This plate closes the 44 × 26 mm front of a small air gripper and holds down two guide rails, which lie 4.5 to 8.2 mm each side of the long centreline and stand 0.04 mm proud. Two 8 × 8 mm fingers pass through it and slide along that centreline, their outer faces reaching 17.5 mm from the middle; behind it their 8 mm wide bases, with 7.4 mm screw heads on the ends, stand up to 1.94 mm in front of the body. A 1.6 mm fillet joins each finger to the front of its base, 1.54 mm in front of the body. Six M2.5 button-head screws, heads 4.7 mm wide and 1.4 mm high, sit on a 19 × 21 mm grid and must not project, each finger can lift the rails with about 125 N, and we build 1,200 grippers a year for dry indoor use.

The rails must stay down under 2 × 125 N, a share of about 42 N for each screw before leverage, while the fingers pass freely. I use mild steel S235: a laser blank with the finger opening, milled on both faces and blackened.

The plate is 3 mm thick. A channel in its back, 10.2 mm wide and 2.2 mm deep, clears the 1.94 mm screw heads by 0.26 mm and still leaves 3.1 mm of each rail's width under the plate. The 37 × 9 mm opening gives the fingers 1 mm at their outer ends, or 0.7 mm where the fillet reaches into it, and 0.5 mm at each side.

At the two ends only 0.8 mm of steel joins the long sides. Each side can therefore bend down onto its own rail like a strap, even if the two rails differ slightly in height. The strap heels on the body's rim, 2.5 mm outside the screws, and the rail lifts it about 6.35 mm from the rim, so each screw must hold 42 × 6.35 / 2.5, about 107 N. Tightened to 0.4 N·m, an M2.5 screw pulls with about 800 N. The screw heads sit in pockets 1.5 mm deep, just below the surface. The pockets are open to the rim, so a cutter can run in from outside.

The part in build123d (millimetres):

```python
"""Front plate. Lies on z = 0 with the fingers' travel along X."""

from build123d import *

BODY_W = 44
BODY_T = 26
BODY_R = 0.4
PLATE_T, PLATE_LAND = 3, 1.5
CHANNEL_W, CHANNEL_DEPTH = 10.2, 2.2
OPENING_L, OPENING_W, OPENING_R = 37, 9, 1  # for the fingers
SCREW_HOLE = 2.9
SCREW_Y, SCREW_PITCH, HEAD_ROOM = 10.5, 19, 6
UP = (Align.CENTER, Align.CENTER, Align.MIN)

with BuildPart() as plate:
    with BuildSketch():
        RectangleRounded(BODY_W, BODY_T, BODY_R)
        RectangleRounded(OPENING_L, OPENING_W, OPENING_R, mode=Mode.SUBTRACT)
        with GridLocations(SCREW_PITCH, 2 * SCREW_Y, 3, 2):
            Circle(SCREW_HOLE / 2, mode=Mode.SUBTRACT)
    extrude(amount=PLATE_T)
    Box(BODY_W, CHANNEL_W, CHANNEL_DEPTH, align=UP, mode=Mode.SUBTRACT)  # clears the finger bases and the screw heads on their ends
    with BuildSketch(Plane.XY.offset(PLATE_LAND)):  # pockets for the screw heads, open to the rim
        with GridLocations(2 * SCREW_PITCH + HEAD_ROOM, 2 * SCREW_Y + HEAD_ROOM, 2, 2):
            RectangleRounded(2 * HEAD_ROOM, 2 * HEAD_ROOM, HEAD_ROOM / 2)
        with GridLocations(0, 2 * SCREW_Y + HEAD_ROOM, 1, 2):
            SlotOverall(2 * HEAD_ROOM, HEAD_ROOM, rotation=90)
    extrude(amount=PLATE_T, mode=Mode.SUBTRACT)

result = plate.part
```
